Two of these parts, side by side, carry a couch on which a 90 kg person lies. Measured from the middle of the 170 mm long saddle that they are welded to, the couch's board runs from 770 mm toward the head to 420 mm toward the feet; two wood screws with 9.5 mm heads hold it to each part. Head and shin rests have 25 mm round tube legs that slide into the parts from both ends and must be stopped after 280 mm. An M8 knob from below, in a weld nut under each part, clamps one leg of each rest. The worst load is someone kneeling on the board's head end. Sweat, rain and soil reach it, and 192 are needed a year.

A square tube can be beam and slide at once. 30 × 30 × 2 mm leaves 26 mm inside, which passes the 25 mm legs with 1 mm of play. The seam bead inside ordinary welded tube can take up that play, so I order tube with the inner bead removed. Kneeling at the head end gives 883 N × 0.685 m / 2 = 302 N m on each rail, about 167 MPa on 1.81 cm³, so I choose S355.

The rail is sawn to 1,220 mm and runs from 800 mm ahead of the saddle's middle to 420 mm behind. The board's screws go up through the tube: 5.5 mm holes in the top wall, 11 mm below for the driver. They sit 285 mm from each end, so that their heads stop the rests at 280 mm without an extra part.

The knob's 9 mm hole is 40 mm from one end only. The second rail is turned end for end, and its knob serves the other rest.

The part in CadQuery (millimetres):

```python
"""Couch rail. It runs along z from the end with the knob's hole; +x is up. The saddle's middle is at z = 800, or at 420 on the rail that is turned."""

import cadquery as cq

SIDES = (-1, 1)
RAIL = (30, 30, 2)
RAIL_L = 1220
KNOB_INSET = 40
BOW_L = 400
BOW_OUT = 200
BOW_IN = 80
BOARD_SCREW_Y = RAIL_L / 2 - (BOW_L - BOW_OUT) - BOW_IN - 4.75  # the screw's head stops the rest's leg


def box_tube(size, length):
    """A length of square or flat tube along z."""
    w, h, wall = size
    bore = (
        cq.Workplane("XY")
        .rect(w - 2 * wall, h - 2 * wall)
        .extrude(length)
        .edges("|Z")
        .fillet(wall)
    )
    return cq.Workplane("XY").rect(w, h).extrude(length).edges("|Z").fillet(2 * wall).cut(bore)


board_screws = [(0, RAIL_L / 2 + s * BOARD_SCREW_Y) for s in SIDES]

rail = (
    box_tube(RAIL, RAIL_L)
    .copyWorkplane(cq.Workplane("YZ"))
    .pushPoints(board_screws)
    .circle(2.75)
    .cutBlind(RAIL[0])
    .copyWorkplane(cq.Workplane("YZ"))
    .pushPoints(board_screws)
    .circle(5.5)
    .cutBlind(-RAIL[0])  # for the driver
    .copyWorkplane(cq.Workplane("YZ", origin=(-RAIL[0] / 2, 0, 0)))
    .pushPoints([(0, KNOB_INSET)])
    .circle(4.5)
    .cutBlind(RAIL[2] + 1)
)

result = rail
```
